- Drives the left side of a swimming toy; must push ahead when turning anticlockwise, seen from astern. It also runs in reverse.
- Datum: the motor's face, distances astern along the shaft.
- Shaft: 1.0 mm, plain ground, ends at 7.0 mm. A fixed seal cap reaches to 3.8 mm.
- Duct round it: 16.8 mm bore. Guard bars start at 9.3 mm.
- Motor: 0.93 mN m stalled, 0.30 mN m continuous, of which the shaft seal takes 0.08; about 13,700 rpm in use.
- The toy swims at 0.3 m/s or more.
- Pool water, some grit, and the odd hair or leaf that jams it.
- 200,000 a year, pressed on by hand tool, no adhesive.

The motor leaves 0.30 - 0.08 = 0.22 mN m for the blades, and torque grows with the fifth power of the diameter, so I stay at 11 mm. I estimate 0.21 mN m there. That leaves about 3 mm to the duct, which costs some thrust but lets grit through.

The three blades have a pitch of about 5.5 mm and are twisted left-handed. They are 1 mm thick at the root and 0.7 mm at the tip, with 0.3 mm lands at the edges so the mould fills and nothing is sharp. They do not overlap seen along the shaft, so a two-plate mould parts along them.

Polypropylene is tough enough to be stretched over the shaft: the bore is 0.95 mm on 1.0 mm. It is blind, so the shaft's end sets the position, with the 3.4 mm hub running from 4.4 to 8.4 mm. That clears the cap by 0.6 mm and the bars by 0.9 mm.

The part in FreeCAD (millimetres):

```python
"""Left propeller."""

import FreeCAD as App
import Part
from FreeCAD import Vector

SHAFT_D = 1
SHAFT_L = 7
HUB_PRESS = 0.05
HUB_D, HUB_FROM, HUB_L = 3.4, 4.4, 4
BLADE = ((1.2, 1.1, 1), (2.5, 1.7, 0.9), (3.7, 1.9, 0.8), (4.8, 1.6, 0.75), (5.5, 0.8, 0.7))  # radius, half width, thickness
PROP_R, BLADES, BLADE_EDGE, BLADE_SLOPES = BLADE[-1][0], 3, 0.3, (0.42, 0.08)  # slopes at a radius of 0.5 and at 1.5 beyond the tip, for a pitch of about 5.5


def blend(rows, x):
    """The row at x, on curves through the given rows that never overshoot them."""
    knots = [r[0] for r in rows]
    k = min(max(sum(r[0] <= x for r in rows) - 1, 0), len(rows) - 2)
    rates = [[(v - u) / (q - p) for u, v in zip(a[1:], b[1:])] for a, b, p, q in zip(rows, rows[1:], knots, knots[1:])]
    slopes = [[2 * p * q / (p + q) if p * q > 0 else 0 for p, q in zip(rates[max(i - 1, 0)], rates[min(i, len(rates) - 1)])] for i in (k, k + 1)]
    h = knots[k + 1] - knots[k]
    t = (x - knots[k]) / h
    return [(1 + 2 * t) * (1 - t) ** 2 * a + t * (1 - t) ** 2 * h * p + t * t * (3 - 2 * t) * b + t * t * (t - 1) * h * q
            for a, b, p, q in zip(rows[k][1:], rows[k + 1][1:], *slopes)]


def steps(a, b, count):
    return [a + (b - a) * k / (count - 1) for k in range(count)]


def blade_slope(r):
    return BLADE_SLOPES[0] + (BLADE_SLOPES[1] - BLADE_SLOPES[0]) * (r - 0.5) / (PROP_R + 1)


def propeller_blade():
    """One twisted blade along x. Its sections are lenses with a narrow land at each edge."""
    sections, z = [], HUB_FROM + HUB_L / 2
    for r in steps(BLADE[0][0], PROP_R, 9):
        half, thick = blend(BLADE, r)
        lean = blade_slope(r) * half
        curves = []
        for way in (1, -1):
            curve = Part.BezierCurve()
            curve.setPoles([
                Vector(r, -way * half, z - way * (lean - BLADE_EDGE / 2)),
                Vector(r, 0, z + way * (thick - BLADE_EDGE / 2)),
                Vector(r, way * half, z + way * (lean + BLADE_EDGE / 2)),
            ])
            curves.append(curve)
        back, face = curves
        sections.append(Part.Wire([
            back.toShape(),
            Part.makeLine(back.EndPoint, face.StartPoint),
            face.toShape(),
            Part.makeLine(face.EndPoint, back.StartPoint),
        ]))
    return Part.makeLoft(sections, True, False, False, 8)


def shaft_bore():
    """Blind: the shaft's end stops the hub in its place."""
    r = (SHAFT_D - HUB_PRESS) / 2
    mouth = Part.makeCone(r + 0.25, r, 0.3, Vector(0, 0, HUB_FROM))
    bore = Part.makeCylinder(r, SHAFT_L - HUB_FROM - 0.3, Vector(0, 0, HUB_FROM + 0.3))
    return mouth.fuse(bore)


def make_right_propeller():
    """Right-handed: it drives ahead when it turns clockwise, seen from astern."""
    hub = Part.makeCylinder(HUB_D / 2, HUB_L, Vector(0, 0, HUB_FROM))
    blade = propeller_blade()
    blades = [blade.rotated(Vector(0, 0, 0), Vector(0, 0, 1), 360 / BLADES * k) for k in range(BLADES)]
    return hub.multiFuse(blades).removeSplitter().cut(shaft_bore())


piece = make_right_propeller()

result = piece.mirror(Vector(0, 0, 0), Vector(0, 1, 0))
Part.show(result)
```
